With this hand lever the operator of a power broom picks one of eight speeds, from 24 degrees back to 25 degrees forward of upright. It turns on an 8 mm shoulder screw, the datum, between a 16 mm washer and a spring. A 5 mm pin, which it carries 95 mm above the pivot, drops 3.2 mm into a fixed gate; the operator frees it by rocking the lever sideways, 2.2 degrees at most, until it meets the side of a fixed slot 55 mm above the pivot. A rod end with an M8 stud is fixed 52 mm behind and 50 mm below the pivot. The knob has a socket 26 mm deep, which narrows from 12.5 mm wide at its mouth to 12 mm, its mouth 165 mm above the pivot, and a 3 mm cross pin 6 mm higher. Allow for 100 N on the knob in any direction. The maker builds 1,500 a year for winter use.

Sideways force decides the material. The lever is flat, and 100 N at the knob acts 91 mm above the gate pin's hole. That is 9.1 Nm on 15 mm of remaining width: about 220 MPa in a 4 mm plate. At the slot's edge, 13.1 Nm on 22.7 mm comes to much the same. S235 would have no margin, so it is S355.

Fore and aft the same push costs little: 43 MPa at the pivot, where the lever is 26 mm wide. It tapers to 16 mm below the knob and ends in a tongue that narrows from 12.5 to 12 mm, as the socket does. A second arm, also 26 mm wide, reaches the rod end at 72 mm radius.

The pivot hole is 8.4 mm, loose enough to rock. Rocking 2.2 degrees on the washer's edge draws the pin about 4 mm, which clears its 3.2 mm seat.

The plate is laser cut. The two pin holes are reamed in a jig for a press fit, and the lever is zinc plated.

The model, in CadQuery:

```python
"""Selector."""

import cadquery as cq
from math import atan2, degrees, hypot


def heading(a, b):
    return degrees(atan2(b[1] - a[1], b[0] - a[0]))


SMALL_PIN = 3
SELECTOR = (1328, 835)
SELECTOR_X = -118
SELECTOR_T = 4
GATE_R = 95
KNOB_Z = 1000
KNOB_PIN_Z = 6
BALL_STAND = 16
GATE_PIN = 5
SHIFT_ROD = [(SELECTOR_X - BALL_STAND, 1380, 785), (-115, 1318, 666), (-138, 1005, 402)]


def about(datum, points):
    return [tuple(v - u for u, v in zip(datum, p)) for p in points]


KNOB_SOCKET = 26

(y, z), top = about(SELECTOR, [SHIFT_ROD[0][1:]])[0], KNOB_Z - SELECTOR[1]

arm = (
    cq.Workplane("YZ")
    .center(y / 2, z / 2)
    .slot2D(hypot(y, z) + 26, 26, heading((0, 0), (y, z)))
    .extrude(SELECTOR_T)
)

result = (
    cq.Workplane("YZ")
    .polyline([
        (-13, 0), (13, 0), (8, top), (6.24, top),
        (6, top + KNOB_SOCKET), (-6, top + KNOB_SOCKET), (-6.24, top), (-8, top),
    ])
    .close()
    .extrude(SELECTOR_T)
    .union(arm)
    .pushPoints([(0, 0), (y, z)])
    .circle(8.4 / 2)
    .cutBlind(SELECTOR_T)
    .pushPoints([(0, GATE_R)])
    .circle(GATE_PIN / 2)
    .cutBlind(SELECTOR_T)
    .pushPoints([(0, top + KNOB_PIN_Z)])
    .circle(SMALL_PIN / 2)
    .cutBlind(SELECTOR_T)
)
```
